Behind the turret of a welding robot lies a cable box, open at the top from 103 to 220 mm behind the vertical axis and from 158 to the right to 183 to the left; this lid keeps spatter and splashed water out, to IP54, and comes off for cable repairs. The box's flat rim ends in front at 89 behind the axis (69 on the right), at the rear in an arc about 231 from the axis, and on the right in a tongue 57 wide that reaches 249 from the axis. A 1 mm gasket lies on it, and M5 threads stand, as distance behind and to the left, at (78, −240), (78, −150), (95, −40), (95, 80), (97, 198), (173, 145), (225, 20) and (192, −120). Yearly need: 500.

No load rests on the lid, so it can be a flat sheet: 2 mm DC01 steel, laser-cut and powder coated. Steel stands up to hot spatter, which would melt into a plastic lid. A pressed rim would stiffen it, but needs a tool for every change of the casting.

The outline follows the box's rim 1 mm outside it, arc and tongue included, so that hardly any edge stands out for cables to catch on. Eight plain 5.5 mm holes give each M5 screw half a millimetre of room, enough for the scatter of a cast and drilled rim. The widest gap between screws is about 165 mm, on the way to the tongue; whether the sheet presses the gasket well enough there has to be tried with water splashed from all sides, as for IP54.

CAD program (CadQuery, mm):

```python
"""Top cover, in its place on the robot: x runs forward and y to the left from the vertical axis, z up from the floor, 290 below the box's rim."""

import math
import cadquery as cq


def polar(radius, angle, centre=(0, 0)):
    return centre[0] + radius * math.cos(math.radians(angle)), centre[1] + radius * math.sin(math.radians(angle))


CLEAR = {3: 3.4, 4: 4.5, 5: 5.5, 6: 6.6, 8: 9, 10: 11, 12: 13.5}
COVER_SHEET = 2
GASKET = 1
DECK = 290
SIDE_FACE = -250
REAR_ARC = [(-218, 131, 226), (-243, -74, 226), (-160, -168, 20), (-127, -180, 22)]
TOP_COVER = [(-68, SIDE_FACE, 3), (-68, -125, 20), (-88, -95, 20), (-88, 208, 10), (-112, 205, 20), *REAR_ARC, (-127, SIDE_FACE, 3)]
TOP_SCREWS = [(-78, -240), (-78, -150), (-95, -40), (-95, 80), (-97, 198), *(polar(226, a) for a in (140, 175, 212))]

start = DECK + GASKET
thickness = COVER_SHEET

part = (
    cq.Workplane("XY", origin=(0, 0, start))
    .polyline([(u, v) for u, v, r in TOP_COVER])
    .close()
    .extrude(thickness)
)

for u, v, r in TOP_COVER:
    corner = cq.selectors.NearestToPointSelector((u, v, start + thickness / 2))
    part = part.edges("|Z").edges(corner).fillet(r)

result = (
    part.faces(">Z")
    .workplane(origin=(0, 0, start + thickness))
    .pushPoints(TOP_SCREWS)
    .hole(CLEAR[5])
)
```
